This is the front of a small optical plug that latches into a port. Two million a year, indoors, in damp air. Distances run back from the nose, heights from the axis, in mm.

- Port: frame 4.47 ±0.05 square, corners R0.4; nose bore 3.1, 3.4 deep. Latch root 3.3 wide, top at 3.4. Shoulders 4.3 wide, top at 5.05, catching at 8.6; they release after falling 1.1.
- Sprung ferrule flange: hexagon 2.8 across flats, with a cone at 30° to the axis, 1.8 across at 3.15. Seat it, stop it turning, let it slide back 1.4.
- Rear body: spigot 3.44 across from 7.0, shoulder at 13.0; side barbs 2.2 tall reach 2.13 from the axis, square backs at 9.7; top key 1.0 wide.
- A trigger at height 7.0 presses down between 12.6 and 14.2.
- Pull: 50 N.
- V-0 wanted, but the presses cannot run the hottest resins or fill thin walls with stiff-flowing ones.

The frame must keep its size in damp air and the latch must spring, so I mould both in one piece in acetal. It fills the thin walls, but it is not V-0: that wish is missed.

The latch is rooted near the nose. Its hinge, about 0.7 mm thick, slopes toward the lower part of the catch, so a pull runs along it: 50 / (3.3 x 0.69) = 22 MPa before bending. Behind the catch it narrows to 2.3 mm and ends in a flat tail at height 6.9, just under the trigger.

Inside, a cone seats the flange and a 3.0 mm hexagon limits its turning. The bore widens from 3.5 to 3.61 mm at the mouth, as draft for its core. Windows in both sides take the barbs. One slit under the latch takes the key and lets the sides spread as the barbs pass. The gate sits in a recess 0.25 mm deep, so its stub stays clear of the port.

The model, in FreeCAD:

```python
"""Housing."""

import FreeCAD as App
import Part
from FreeCAD import Vector
from math import cos, radians, sin, tan

DRAFT = 0.55
SLOPE = tan(radians(DRAFT))
FRAME = 4.47
FRAME_R = 0.4
NOSE_BORE = 3.1
NOSE_DEPTH = 3.4
CATCH, EAR_W, EAR_TOP, ROOT_W, ROOT_TOP, LEVER_W = 8.6, 4.3, 5.05, 3.3, 3.4, 2.3
FERRULE_OUT = 4.95
TIP, HALF = CATCH - 10.4, FRAME / 2
FRAME_END, LEAD, PLAY = 13.0, 0.3, 0.2  # the play between mouldings is twice their tolerance
WINDOW_X, WINDOW_END, WINDOW_H = 8.4, 9.7, 2.6  # sized for the rear body's barbs
ROOT_X, ROOT_END, HINGE_R, RAMP_X, EAR_H, UNDER_CATCH = 1.2, 3.8, 0.2, 6.5, 0.8, 4.1
HINGE_X, LATCH_T, RAMP_TOP = 3.6, 0.72, 4.2
KNEE_X, LATCH_END, LATCH_TOP, TAIL_T = 11.7, 14.2, 6.9, 1.2  # the lever's flat tail runs 1.6 under the trigger
THROAT_D, BORE_D, SLIT_X, END_PLAY = 2.2, 3.5, 5.0, 0.1
GATE_X, GATE_W, GATE_SINK = 3.9, 1.0, 0.25
TRAVEL = 1.4
BARREL_X = TIP + FERRULE_OUT
CONE_D = 1.8
CONE_ANGLE = 30
HEX = 2.8
FLANGE_END = 5.6
SPIGOT_X = FLANGE_END + TRAVEL
KEY_W = 1.0

X_AXIS, Y_AXIS = Vector(1, 0, 0), Vector(0, 1, 0)


def side_wire(outline):
    """The line through an outline of (x, z)."""
    return Part.makePolygon([Vector(x, 0, z) for x, z in outline])


def across(wire, width):
    """The body of a closed side wire, with its width centred on the part."""
    face = Part.Face(wire)
    face.translate(Vector(0, -width / 2, 0))
    return face.extrude(Vector(0, width, 0))


def edges_along(shape, axis):
    """The straight edges that run along an axis."""
    return [e for e in shape.Edges if abs(e.tangentAt(e.FirstParameter).dot(axis)) > 0.999]


def turned(outline):
    """The round body of an outline of (x, radius)."""
    return Part.Face(side_wire(outline + outline[:1])).revolve(Vector(0, 0, 0), X_AXIS, 360)


def cone_x(d):
    """Where the barrel's cone, and its seat, have this diameter."""
    return BARREL_X + (d - CONE_D) / 2 / tan(radians(CONE_ANGLE))


def nose_core():
    return turned([(0, 0), (0, NOSE_BORE / 2 + NOSE_DEPTH * SLOPE), (NOSE_DEPTH, NOSE_BORE / 2), (NOSE_DEPTH, 0)])


def bore_r(x):
    """The housing's bore widens toward its mouth."""
    return BORE_D / 2 + (x - SPIGOT_X) * SLOPE


def housing_core():
    # Cone seat, hexagon and bore; one slit under the latch takes the key and lets the sides spread over the barbs
    step, mouth, half = SPIGOT_X - PLAY, FRAME_END - END_PLAY, (KEY_W + PLAY) / 2
    seat = turned([(NOSE_DEPTH, 0), (NOSE_DEPTH, THROAT_D / 2), (cone_x(THROAT_D), THROAT_D / 2), (cone_x(BORE_D), BORE_D / 2),
                   (step, BORE_D / 2), (step, 0)])
    bore = turned([(step, 0), (step, bore_r(step)), (mouth, bore_r(mouth)), (mouth, 0)])
    slit = Part.Face(Part.makePolygon([
        Vector(SLIT_X, -half, 0), Vector(mouth, -half - 0.08, 0), Vector(mouth, half + 0.08, 0), Vector(SLIT_X, half, 0),
        Vector(SLIT_X, -half, 0),
    ])).extrude(Vector(0, 0, HALF))
    corner_r = (HEX + PLAY) / 2 / cos(radians(30))
    corners = [Vector(NOSE_DEPTH, corner_r * cos(radians(a)), corner_r * sin(radians(a))) for a in range(0, 360, 60)]
    hexagon = Part.Face(Part.makePolygon(corners + corners[:1])).extrude(Vector(step - NOSE_DEPTH, 0, 0))
    return hexagon.common(seat).fuse(bore).fuse(slit)


ramp, hinge, tail = (RAMP_X, RAMP_TOP), (HINGE_X, HALF + 2 * HINGE_R), LATCH_TOP - TAIL_T

frame = Part.makeBox(FRAME_END - END_PLAY, FRAME, FRAME, Vector(0, -HALF, -HALF))
frame = frame.makeFillet(FRAME_R, edges_along(frame, X_AXIS))
front = min(frame.Faces, key=lambda f: f.CenterOfMass.x)
frame = frame.makeChamfer(LEAD, front.Edges)

latch_line = side_wire(
    [(HINGE_X, HALF), (ROOT_X, HALF), (ROOT_X, ROOT_TOP), (ROOT_END, ROOT_TOP), ramp, (CATCH, EAR_TOP), (KNEE_X, LATCH_TOP),
     (LATCH_END, LATCH_TOP), (LATCH_END, tail), (KNEE_X + TAIL_T, tail), (CATCH, UNDER_CATCH), (RAMP_X, RAMP_TOP - LATCH_T), hinge]
)
hinge_arc = Part.Arc(
    Vector(hinge[0], 0, hinge[1]), Vector(HINGE_X - HINGE_R, 0, HALF + HINGE_R), Vector(HINGE_X, 0, HALF)
).toShape()
latch = across(Part.Wire(latch_line.Edges + [hinge_arc]), ROOT_W)
ends = [
    e for e in edges_along(latch, Y_AXIS)
    if e.CenterOfMass.x > LATCH_END - 1e-3
    or (e.CenterOfMass.x < ROOT_X + 1e-3 and e.CenterOfMass.z > ROOT_TOP - 1e-3)
]
latch = latch.makeFillet(LEAD, ends)
knees = [
    e for e in edges_along(latch, Y_AXIS)
    if min(abs(e.CenterOfMass.x - x) for x in (KNEE_X, KNEE_X + TAIL_T)) < 1e-3
]
latch = latch.makeFillet(2, knees)

# the lever is narrower behind the catch
for y in (-LEVER_W / 2 - ROOT_W, LEVER_W / 2):
    latch = latch.cut(Part.makeBox(FRAME_END, ROOT_W, LATCH_TOP, Vector(CATCH, y, HALF)))

# the ears ride under the port's ledges and catch behind them
ears = across(side_wire([ramp, (CATCH, EAR_TOP - EAR_H), (CATCH, EAR_TOP), ramp]), EAR_W)

# the gate's stub stays in this recess, clear of the port's floor
gate = across(
    side_wire([(GATE_X - GATE_W / 2 - GATE_SINK, -HALF), (GATE_X + GATE_W / 2 + GATE_SINK, -HALF),
               (GATE_X + GATE_W / 2, GATE_SINK - HALF), (GATE_X - GATE_W / 2, GATE_SINK - HALF),
               (GATE_X - GATE_W / 2 - GATE_SINK, -HALF)]),
    FRAME,
)

window = Part.makeBox(WINDOW_END - WINDOW_X, FRAME, WINDOW_H, Vector(WINDOW_X, -HALF, -WINDOW_H / 2))
window = window.makeFillet(PLAY, edges_along(window, Y_AXIS))

result = frame.fuse(latch).fuse(ears).removeSplitter()
for core in (gate, nose_core(), housing_core(), window):
    result = result.cut(core)
result = result.removeSplitter()
Part.show(result)
```
